Two small blades turn at about 8,400 rpm on a model helicopter's tail, and the hub holds them to a 1.98 mm cross shaft. The shaft has a flat, 2.6 mm long and 0.2 mm deep, for an M2 x 2.5 set screw.

On each side, measured from the shaft's axis, a blade grip brings a 3 mm bore ball bearing at 3.5 to 6 mm and a 3 mm bore thrust bearing at 7 to 9.8 mm. An M2 x 5 screw with a 0.5 mm washer closes each side and takes the pull of blade and grip, estimated at 90 N. The grips must turn freely for pitch however hard these screws are tightened. The yearly number is 3,000.

The bearings want two 3 mm stubs in line, with a shaft hole square between them, so the hub is one turned piece. At 90 N a side the stubs are thin once tapped: an M2 hole in a 3 mm stub leaves 3.9 mm², or 23 MPa. Stainless 303 carries that easily, cuts cleanly at this size and needs no coating on the bearing seats.

Each stub ends 9.8 mm from the shaft, level with the thrust bearing's outer face. The washer therefore stops on the stub, and the screw can be tightened without squeezing the balls. The shoulder is at 3.35 mm, which leaves 0.15 mm of end play.

The middle is 6.4 mm across, enough wall for the set screw's thread. A 2 mm bore and that screw are cut in a jig, square to the stubs. The threads run 5.9 mm deep, so the end screws never bottom.

The part in build123d (millimetres):

```python
"""Tail hub."""

from build123d import *

UP = (Align.CENTER, Align.CENTER, Align.MIN)
SUB = Mode.SUBTRACT
thrust_bearing = (3, 6, 2.8)
end_play = 0.15  # of the blade grips, so that their screws don't clamp through the balls
tail_grip_r, tail_thrust_at, tail_hub_thread, tail_hub_bore = 3.5, 3.5, 5.9, 2
tail_shoulder, tail_stub = tail_grip_r - end_play, tail_grip_r + tail_thrust_at + thrust_bearing[2]
tail_hub_half = [(3.2, 2.2), (1.9, 3.2), (1.9, tail_shoulder), (1.5, tail_shoulder), (1.5, tail_stub - 0.2), (1.3, tail_stub), (0, tail_stub)]
tail_hub_profile = [(r, -z) for r, z in reversed(tail_hub_half)] + tail_hub_half


def turned(profile):
    """A body of revolution about z. Points are (r, z); a third figure is the radius of the arc that ends there."""
    with BuildPart() as body:
        with BuildSketch(Plane.XZ):
            with BuildLine():
                for a, b in zip(profile, profile[1:] + profile[:1]):
                    RadiusArc(a[:2], b[:2], -b[2]) if len(b) > 2 else Line(a[:2], b)
            make_face()
        revolve(axis=Axis.Z)
    return body.part


def at(origin, z_dir=(0, 0, 1), x_dir=None):
    return Location(Plane(origin, x_dir=x_dir, z_dir=z_dir))


def radial(angle, r, z):
    """A place at radius r whose z axis points outward."""
    return Rot(0, 0, angle) * at((r, 0, z), (1, 0, 0), (0, 1, 0))


FLIP = Rot(180, 0, 0)

with BuildPart() as hub:
    add(turned(tail_hub_profile))
    with Locations(Pos(0, 0, tail_stub), FLIP * Pos(0, 0, tail_stub)):
        Hole(1, tail_hub_thread)
    with Locations(radial(90, 0, 0)):
        Hole(tail_hub_bore / 2)
    with Locations(radial(0, 0, 0)):
        Cylinder(1, 4, align=UP, mode=SUB)

result = hub.part
```
